This piece closes the underside of a field robot's chassis against mud and spray, to IP44. The frame is 760 mm long and 580 mm wide; the datum is its centre, with x toward the tail. M6 screws go into the side rails at x ±100 and ±300, y ±270, into the cross tubes at x ±360, y ±234, and into the front tube at x -360, y 0. At the tail a hitch plate, 160 mm wide, lies against the same underside and reaches 42 mm forward from the frame's edge. Four battery screws above, at x -270 and -30, y ±234, must be reached from below, and washing water must be able to be let out. The battery rests on the frame, not here: on two more cross tubes, 40 mm wide, at x -270 and -30, which lie against the plate like the end ones and part the floor into three bays. Stones scrape past underneath. Twenty a year.

Nothing rests on this plate, so it needs only to be tight, tough and light. I use 3 mm 5052 aluminium, which resists corrosion and weighs about 3.5 kg; steel of that thickness would weigh about 10 kg. It stays flat, so the laser makes it in one operation, and powder coating protects it.

The outline follows the frame, with 8 mm corners. At the tail a notch 170 mm wide and 46 mm deep clears the hitch plate by 5 mm at the sides and 4 mm in front. The front gap opens into the chassis, so it must be filled with sealant. Thirteen 6.6 mm holes take the screws, and the joint to the frame is bedded in sealant.

Four 14 mm holes lie under the battery screws, wide enough for a key, so the battery comes out with the plate in place. Three more on the centre line are drains, one for each bay. Blind grommets close all seven. Even the foremost bay, only 50 mm long between the front tube and the first battery tube, has its drain, at x -315 (x -435 in the program): without it, about a litre of washing water could stand there, since the battery tube keeps it from the other two.

The model, in CadQuery:

```python
"""Belly plate. The origin lies 120 mm behind the frame's centre, toward the tail; z = 0 is the plate's underside, and z points up to the frame."""

import cadquery as cq

LEFT, RIGHT = -1, 1
SIDES = (LEFT, RIGHT)
CLEAR = {3: 3.4, 4: 4.5, 5: 5.5, 6: 6.6, 8: 9, 10: 11, 12: 13.5, 16: 17.5}  # clearance holes
TUBE = 40
CHASSIS_X = (-500, 260)
CHASSIS_Y = 290
RAIL_Y = CHASSIS_Y - TUBE / 2
END_X = (CHASSIS_X[0] + TUBE / 2, CHASSIS_X[1] - TUBE / 2)
MID_X = sum(CHASSIS_X) / 2
RAIL_SCREWS_X = [MID_X + 200 * k for k in (-1.5, -0.5, 0.5, 1.5)]
STRAP_SCREW_Y = 234
BELLY_T = 3
PLUG_HOLE = 14
BEARER_X = (-390, -150)
DECK_SCREWS = [(x, s * RAIL_Y) for x in RAIL_SCREWS_X for s in SIDES] + [(x, s * STRAP_SCREW_Y) for x in END_X for s in SIDES]
CLAMP_SCREW = (END_X[0], 0)
BELLY_SCREWS = [*DECK_SCREWS, CLAMP_SCREW]
STRAP_SCREWS = [(x, s * STRAP_SCREW_Y) for x in BEARER_X for s in SIDES]
BELLY_PLUGS = [*STRAP_SCREWS, ((END_X[0] + BEARER_X[0]) / 2, 0), (sum(BEARER_X) / 2, 0), (0, 0)]  # under the battery's screws, and a drain for each bay

RAIL_L = CHASSIS_X[1] - CHASSIS_X[0]
JAW_W = 160

# round the hitch plate
notch = (
    cq.Workplane("XY", origin=(CHASSIS_X[1], 0, 0))
    .rect(2 * TUBE + 12, JAW_W + 10)
    .extrude(BELLY_T)
    .edges("|Z")
    .fillet(8)
)

plate = (
    cq.Workplane("XY", origin=(MID_X, 0, 0))
    .rect(RAIL_L, 2 * CHASSIS_Y)
    .extrude(BELLY_T)
    .edges("|Z")
    .fillet(8)
    .cut(notch)
    .faces(">Z")
    .workplane(origin=(0, 0, BELLY_T))
    .pushPoints(BELLY_SCREWS)
    .hole(CLEAR[6])
    .pushPoints(BELLY_PLUGS)
    .hole(PLUG_HOLE)
)

result = plate
```
